A robot's turntable runs 4 mm above a fixed drum, and that gap leads straight to the gear teeth. Close it off against fingers and swarf with a part that turns with the table.

Datum is the table's underside, on the turning axis. The table is a steel disc of Ø544, 24 thick. The drum is Ø520 outside and its top lies at -4. Fixed ribs stand outside the drum, with their tops at -35. A deck of Ø544 lies over the table at +49.

In the table's edge at 180°, 17 up, sits an M8 set screw that adjusts the gear mesh. A fitter must be able to put it in and turn it from outside.

The table swings ±165°. People brush against this part when the machine stands. Quantity: 120 a year.

The gap is best covered by an overlap, since nothing may rub. I hang a hoop round the table that reaches 11 mm below its underside. It laps the drum's top by 7 mm, with 12 mm of air all round, and stays 24 mm above the ribs.

The hoop is a strip of S235, 2.5 mm thick and 47 mm high, laser-cut, rolled and welded. It carries no load beyond a knock. The bore is 544.1 mm, which leaves 0.05 mm a side round the table for welding. An error of 0.3 mm in the strip's length would use up that play, so the strip is closed round the table and its seam is welded there. Its upper edge ends 13 mm under the deck.

One Ø12 hole at 180°, 28 mm above the lower edge, lets the M8 screw and its key through. Both edges of the hoop are broken 0.5 mm, because they lie open to the hand. The hole's outer rim lies open too, and the laser would leave it sharp where people brush past, so a 90° countersink to Ø13 breaks it 0.5 mm as well.

The model, in CadQuery:

```python
"""Skirt. z = 0 is its lower edge, 11 below the table's underside; SKIRT_Z and JACK_Z are heights over the floor, where that underside lies at 151."""

import cadquery as cq

SEAM = 0.05
EDGE_BREAK = 0.5  # on the cut edges that lie open to the hand
TABLE_D = 544
SKIRT_Z = 140
SKIRT_T = 2.5
SKIRT_H = 47
JACK_Z = 168
JACK_WAY = 12

SKIRT_BORE = TABLE_D + 2 * SEAM

skirt = (
    cq.Workplane("XY")
    .circle(SKIRT_BORE / 2 + SKIRT_T)
    .circle(SKIRT_BORE / 2)
    .extrude(SKIRT_H)
    .edges("%CIRCLE")
    .chamfer(EDGE_BREAK)
)

jack_way = (
    cq.Workplane("YZ", origin=(0, 0, JACK_Z - SKIRT_Z))
    .circle(JACK_WAY / 2)
    .extrude(-TABLE_D)
)

# A countersink breaks the hole's outer rim; its cone starts outside the hoop, to cut clean through the curved face
countersink = cq.Solid.makeCone(
    JACK_WAY / 2 + 2 * EDGE_BREAK,
    JACK_WAY / 2 - EDGE_BREAK,
    3 * EDGE_BREAK,
    pnt=cq.Vector(-(SKIRT_BORE / 2 + SKIRT_T + EDGE_BREAK), 0, JACK_Z - SKIRT_Z),
    dir=cq.Vector(1, 0, 0),
)

result = skirt.cut(jack_way).cut(cq.Workplane(obj=countersink))
```
